Each axis of a camera head is driven by a worm, and this piece holds its motor and end bearing in line. The datum is the worm's axis, z along it, with the worm's middle at 0. The motor's 42 mm square face lies at z = −22, with a 22 mm pilot and M3 threads at (±15.5, ±15.5). A 22 × 7 bearing ends at z = 29 and takes 300 N of thrust either way; its cover plate has M3 screws at (±9, ±11.5). The worm wheel, 42.2 mm across and 8 mm wide, turns about a y-axis at x = 26; its 33 mm hub runs to y = 19, and a 28.5 mm spacer from there to the head's wall at y = 26. Two M4 screws come through slots in that wall at x = −12, z = ±12, so that the mesh can be set. On the tilt axis, M3 screws also end level with the wall's inner face at x = 8.3, z = ±17.7; on the pan axis, the wall runs into the housing's 8.5 mm inside corner from x = −21.5, and the drive goes in along z, 8.5 mm nearer that corner and 2 mm off the wall, to pass the wheel. An encoder reader hangs below z = 19 on M2 screws at (±4.5, −18). It works in a sealed housing; 120 a year.

Motor pilot and bearing seat must share one axis, so both are in a single piece milled from 6061.

A 4 mm plate carries the motor. At its inner face the wheel reaches x = 15, and the plate runs to 21, so a notch 16 mm wide is cut back to 13.5.

At the other end a 10 mm thick pillar holds the bearing in a 21.99 mm seat. Thrust one way goes into a 3 mm shoulder with a 19.5 mm bore, and thrust the other way into the cover plate. The pillar also takes the reader's screws.

A 6 mm foot joins the two and lies against the wall. It has the M4 threads, so the screws are loosened from outside while the bracket slides to set the mesh. A 33 mm arc cut from the foot clears the spacer by 2.25 mm.

CAD program (FreeCAD, mm):

```python
"""Worm bracket."""

import FreeCAD as App
import Part
from FreeCAD import Vector

DOWN = Vector(0, 0, -1)
FRONT = Vector(0, -1, 0)
BOTH = (1, -1)
CLEARANCE = {1.6: 1.8, 2: 2.4, 3: 3.4, 4: 4.5, 5: 5.5, 6: 6.6, 8: 9}  # ISO 273 medium


def clear(m, points, along, depth):
    """Clearance holes for screws of size m."""
    return [Part.makeCylinder(CLEARANCE[m] / 2, depth, p, along) for p in points]


def tapped(m, points, along, depth):
    """Threads `depth` long."""
    return [Part.makeCylinder(m / 2, depth, p, along) for p in points]


def corners(u, v, at=(0, 0)):
    return [(at[0] + a * u, at[1] + b * v) for a in BOTH for b in BOTH]


def on_y(y, points):
    return [Vector(u, y, v) for u, v in points]


def on_z(z, points):
    return [Vector(u, v, z) for u, v in points]


TIGHT = 0.01
BEARINGS = {"6004": (20, 42, 12), "6005": (25, 47, 12), "6805": (25, 37, 7), "608": (8, 22, 7), "7006": (30, 55, 13)}  # ISO 15
WORM_MODULE = 0.8
WHEEL_TEETH = 50
WORM_D = 12
WORM_CENTRES = (WORM_D + WORM_MODULE * WHEEL_TEETH) / 2
DRIVE_FOOT = 26
WHEEL_HUB_D = 33
STEPPER_SIDE = 42
STEPPER_PILOT = 22
STEPPER_SCREWS = corners(15.5, 15.5)
MOTOR_FACE, MOTOR_PLATE_T, DRIVE_BASE_T, WHEEL_NOTCH, WHEEL_NOTCH_R = -22, 4, 6, (13.5, 16), 3.5
PILLAR_HALF, PILLAR_FROM, PILLAR_TO, PILLAR_BORE, FOOT_RELIEF, FOOT_BEVEL = 13, 19, 29, 19.5, (6, 1), 4
WORM_BEARING_Z = PILLAR_TO - BEARINGS["608"][2]
DRIVE_SCREWS = [(-12, 12), (-12, -12)]
READER_SCREWS = [(4.5, -18), (-4.5, -18)]
KEEPER_SCREWS = corners(9, 11.5)
WORM_BRACKET_HOLES = [
    *clear(3, on_z(MOTOR_FACE + MOTOR_PLATE_T, STEPPER_SCREWS), DOWN, MOTOR_PLATE_T),
    *tapped(3, on_z(PILLAR_TO, KEEPER_SCREWS), DOWN, PILLAR_TO - PILLAR_FROM),
    *tapped(4, on_y(DRIVE_FOOT, DRIVE_SCREWS), FRONT, DRIVE_BASE_T),
    *clear(2, on_z(PILLAR_TO, READER_SCREWS), DOWN, PILLAR_TO - PILLAR_FROM),
]


def block(x, y, z):
    """A box between two values on each axis."""
    return Part.makeBox(x[1] - x[0], y[1] - y[0], z[1] - z[0], Vector(x[0], y[0], z[0]))


def disc(d, z0, z1):
    return Part.makeCylinder(d / 2, z1 - z0, Vector(0, 0, z0))


def lead_in(d, z, size=0.5):
    """The cone that chamfers the upper rim of a bore."""
    return Part.makeCone(d / 2, d / 2 + size, size, Vector(0, 0, z - size))


half = STEPPER_SIDE / 2
plate_z = (MOTOR_FACE, MOTOR_FACE + MOTOR_PLATE_T)
notch = block((WHEEL_NOTCH[0], 2 * half - WHEEL_NOTCH[0]), (-WHEEL_NOTCH[1] / 2, WHEEL_NOTCH[1] / 2), plate_z)
notch = notch.makeFillet(WHEEL_NOTCH_R, [e for e in notch.Edges if e.BoundBox.ZLength > 1])
plate = block((-half, half), (-half, DRIVE_FOOT), plate_z)
plate = plate.cut([disc(STEPPER_PILOT + 0.1, *plate_z), notch])

wall = block((-half, PILLAR_HALF), (DRIVE_FOOT - DRIVE_BASE_T, DRIVE_FOOT), (MOTOR_FACE, PILLAR_TO))
pillar = block((-PILLAR_HALF, PILLAR_HALF), (-half, DRIVE_FOOT), (PILLAR_FROM, PILLAR_TO))
bracket = plate.multiFuse([wall, pillar]).removeSplitter()

bevelled = [e for e in bracket.Edges
            if abs(e.CenterOfMass.x + half) < 0.001 and abs(e.CenterOfMass.y - DRIVE_FOOT) < 0.001]
bracket = bracket.makeChamfer(FOOT_BEVEL, bevelled)  # passes the housing's corner

relief = block((FOOT_RELIEF[0], half), (DRIVE_FOOT - FOOT_RELIEF[1], DRIVE_FOOT), (MOTOR_FACE, PILLAR_TO))
bracket = bracket.cut(relief)  # clears the M3 screws that end in the wall
bracket = bracket.cut(Part.makeCylinder(WHEEL_HUB_D / 2, DRIVE_BASE_T, Vector(WORM_CENTRES, DRIVE_FOOT, 0), FRONT))
bracket = bracket.cut(disc(PILLAR_BORE, PILLAR_FROM, PILLAR_TO))
bracket = bracket.cut(disc(BEARINGS["608"][1] - TIGHT, WORM_BEARING_Z, PILLAR_TO))
bracket = bracket.cut(lead_in(BEARINGS["608"][1] - TIGHT, PILLAR_TO, size=0.3))
bracket = bracket.cut(WORM_BRACKET_HOLES)

result = bracket.removeSplitter()
Part.show(result)
```
